An open book rests on this pierced, ornamental top of a lectern box, which must carry 50 N at its middle and give fingers an edge to lift the lid by. With the origin at its centre and y towards the hinges, it lies on a frame 306 x 235 mm outside with rails 10 mm wide; two blocks glued beneath it need solid wood from x = ±131 to ±143 and y = -107.5 to -79.5 mm, and a book ledge 6 mm thick enters from above with four tenons 20 mm long and 2.7 mm high, at x = ±22 and ±66, y = 111 mm. The shelf allows 360 x 280 mm, humidity runs from 30 to 70 %, and the year's need is 2,000.

Fine openwork in solid wood would break along the grain, so the panel is 3 mm plywood, whose crossed plies support webs in every direction. The laser cuts the piercings first and the outline last, while the sheet still holds the piece. The ornament costs no tooling.

Webs are drawn at 3.5 mm. The pattern ends at x = ±137 and y = ±100 mm, which leaves 6 and 7.5 mm of solid wood inside the rails. The corner lozenges are only 6 mm square, to keep clear of the glued blocks. A largely plain field surrounds the small rosette in the middle, where the load acts; the 50 N still needs a load test.

The outline is 320 x 250 mm and overhangs the front rail by 3 to 7.5 mm along its scallops, as a finger grip. Four mortises of 20.3 x 6.3 mm take the ledge, above the back rail.

The model, in CadQuery:

```python
"""Fretwork panel."""

import math

import cadquery as cq

PLATE_L, PLATE_W, PLATE_T = 320, 250, 3
CORNER_R, SCALLOP_DEPTH = 20, 4.5
LONG_SCALLOP, SHORT_SCALLOP = (36, 50, 74), (31, 44, 66)  # cusp, crest and trough, from the middle of the side
JOINT_PLAY = 0.3  # in the length and width of the ledge's mortises
WEB, LEAST_PIERCING = 3.5, 14  # web width; area of the smallest opening
FIELD_X, FIELD_Y = 117, 80
BAND_GAP, TOOTH_H, TOOTH_W, TOOTH_PITCH = 6, 14, 17, 26
LONG_TEETH, SHORT_TEETH = 9, 6
LOZENGE = 6  # in each corner of the border, clear of the glued blocks
CARTOUCHE = [(0, 66), (20, 54), (74, 16), (88, 0)]
SCROLLS = [((96, 59), 23, 200), ((101, 18), 18, 290), ((55, 64), 18, 330)]  # centre, radius, where the curl starts
SPRAYS = [  # tendrils that tie the cartouche to the scrolls and the frame, each an arc through three points
    ((37, 64), (28, 70), (23, 82)), ((19, 53), (13, 67), (0, 75)), ((33, 47), (37, 51), (41, 53)),
    ((52, 37), (64, 42), (75, 50)), ((63, 27), (74, 33), (86, 28))]
CURL, EYE, BUD = 0.7, 0.4, 0.24  # of the scroll's radius
PETAL_RINGS = [(8, 7, 20, 5), (16, 24, 38, 5)]
LEDGE_T = 6
LEDGE_Y, LEDGE_TENON_L, LEDGE_PITCH, LEDGE_TENONS = 111, 20, 44, 4


def tangent_arc(start, way, end):
    """An arc that leaves its start along the given way."""
    return cq.Edge.makeTangentArc(cq.Vector(start), cq.Vector(way), cq.Vector(end))


def lines(*points):
    return cq.Wire.makePolygon([cq.Vector(point) for point in points]).Edges()


def ogee(start, end):
    """Two equal arcs, level at both ends."""
    middle = (cq.Vector(start) + cq.Vector(end)) * 0.5
    way = end[0] - start[0]
    return [tangent_arc(start, (way, 0), middle), tangent_arc(end, (-way, 0), middle)]


def scalloped_side(length, reach, cusp, crest, trough):
    """Half a side of a plate, from its middle to the corner's round."""
    low = reach - SCALLOP_DEPTH
    return [
        tangent_arc((0, reach), (1, 0), (cusp, low)),
        tangent_arc((crest, reach), (-1, 0), (cusp, low)),
        *ogee((crest, reach), (trough, low)),
        *ogee((trough, low), (length - CORNER_R, reach)),
    ]


def plate_quarter():
    x, y = PLATE_L / 2, PLATE_W / 2
    diagonal = cq.Vector(1, -1, 0)
    outline = cq.Wire.assembleEdges([
        *scalloped_side(x, y, *LONG_SCALLOP),
        tangent_arc((x - CORNER_R, y), (1, 0), (x, y - CORNER_R)),
        *[edge.mirror(diagonal) for edge in reversed(scalloped_side(y, x, *SHORT_SCALLOP))],
        *lines((x, 0), (0, 0), (0, y)),
    ])
    return cq.Workplane().newObject([cq.Face.makeFromWires(outline)]).extrude(PLATE_T)


def stem(arc):
    """The outline of a web with round ends that follows an arc."""
    return cq.Wire.assembleEdges([arc]).offset2D(WEB / 2)[0]


def scroll(radius):
    """The openings in a ring round its solid curl: it winds in to a bud, and two tendrils tie it to the ring."""
    def polar(distance, angle):
        return distance * math.cos(math.radians(angle)), distance * math.sin(math.radians(angle))

    outer = (
        cq.Workplane().moveTo(radius, 0)
        .threePointArc(((1 - CURL) * radius, CURL * radius), ((1 - 2 * CURL) * radius, 0))
    )
    inner = cq.Workplane().moveTo(-EYE * radius, 0).threePointArc((0, -EYE * radius), (EYE * radius, 0))
    ties = [
        cq.Workplane().moveTo(*polar(EYE * radius, start)).radiusArc(polar(radius, start + 35), radius)
        for start in (180, 275)
    ]
    curl = cq.Sketch()
    for path in (outer, inner, *ties):
        curl.face(stem(path.val()))
    curl.push([((EYE - BUD) * radius + WEB / 2, 0)]).circle(BUD * radius).reset()
    return cq.Sketch().circle(radius - WEB / 2).face(curl, mode="s")


def scrollwork():
    """The openings round the plain cartouche, in one quarter of the panel."""
    top, neck, hip, point = CARTOUCHE
    cusp = tangent_arc(top, (1, -1), neck)
    belly = tangent_arc(neck, cusp.tangentAt(1), hip)
    tail = tangent_arc(hip, belly.tangentAt(1), point)
    frame = lines(point, (FIELD_X, 0), (FIELD_X, FIELD_Y), (0, FIELD_Y), top)
    field = (
        cq.Sketch()
        .face(cq.Wire.assembleEdges([cusp, belly, tail, *frame]))
        .rect(WEB, 2 * PLATE_W, mode="s")
        .rect(2 * PLATE_L, WEB, mode="s")
    )
    for spray in SPRAYS:
        arc = cq.Edge.makeThreePointArc(*[cq.Vector(p) for p in spray])
        field.face(stem(arc), mode="s")
    for centre, radius, start in SCROLLS:
        place = cq.Location(cq.Vector(centre), cq.Vector(0, 0, 1), start)
        field.push([place]).circle(radius + WEB / 2, mode="s").face(scroll(radius)).reset()
    openings = [face for face in field.faces().vals() if face.Area() > LEAST_PIERCING]
    return cq.Workplane().newObject(openings).extrude(PLATE_T)


def zigzag(reach, count):
    """A row of triangles that point in and out by turns."""
    band = cq.Workplane()
    for teeth, root, way in ((count, reach + TOOTH_H, -1), (count - 1, reach, 1)):
        tooth = (
            cq.Workplane()
            .polyline([(-way * TOOTH_W / 2, 0), (way * TOOTH_W / 2, 0), (0, way * TOOTH_H)])
            .close()
            .extrude(PLATE_T)
            .val()
        )
        row = (
            cq.Workplane(origin=(0, root, 0))
            .rarray(TOOTH_PITCH, 1, teeth, 1)
            .eachpoint(lambda place: tooth.moved(place))
        )
        band.add(row)
    return band


def petal(inner, outer, width):
    return (
        cq.Workplane()
        .moveTo(inner, 0)
        .sagittaArc((outer, 0), width / 2)
        .sagittaArc((inner, 0), width / 2)
        .close()
        .extrude(PLATE_T)
    )


panel = (
    plate_quarter()
    .cut(scrollwork())
    .mirror("YZ", union=True)
    .mirror("XZ", union=True)
)
for turn in (0, 180):
    panel = panel.cut(zigzag(FIELD_Y + BAND_GAP, LONG_TEETH).rotate((0, 0, 0), (0, 0, 1), turn))
    panel = panel.cut(zigzag(FIELD_X + BAND_GAP, SHORT_TEETH).rotate((0, 0, 0), (0, 0, 1), turn + 90))
lozenges = (
    cq.Workplane()
    .rarray(2 * (FIELD_X + BAND_GAP) + LOZENGE, 2 * (FIELD_Y + BAND_GAP) + LOZENGE, 2, 2)
    .polygon(4, LOZENGE * math.sqrt(2))
    .extrude(PLATE_T)
)
panel = panel.cut(lozenges)
for count, *size in PETAL_RINGS:
    leaf = petal(*size)
    for i in range(count):
        panel = panel.cut(leaf.rotate((0, 0, 0), (0, 0, 1), i * 360 / count))
mortises = (
    cq.Workplane(origin=(0, LEDGE_Y, 0))
    .rarray(LEDGE_PITCH, 1, LEDGE_TENONS, 1)
    .rect(LEDGE_TENON_L + JOINT_PLAY, LEDGE_T + JOINT_PLAY)
    .extrude(PLATE_T)
)
panel = panel.cut(mortises)

result = panel
```
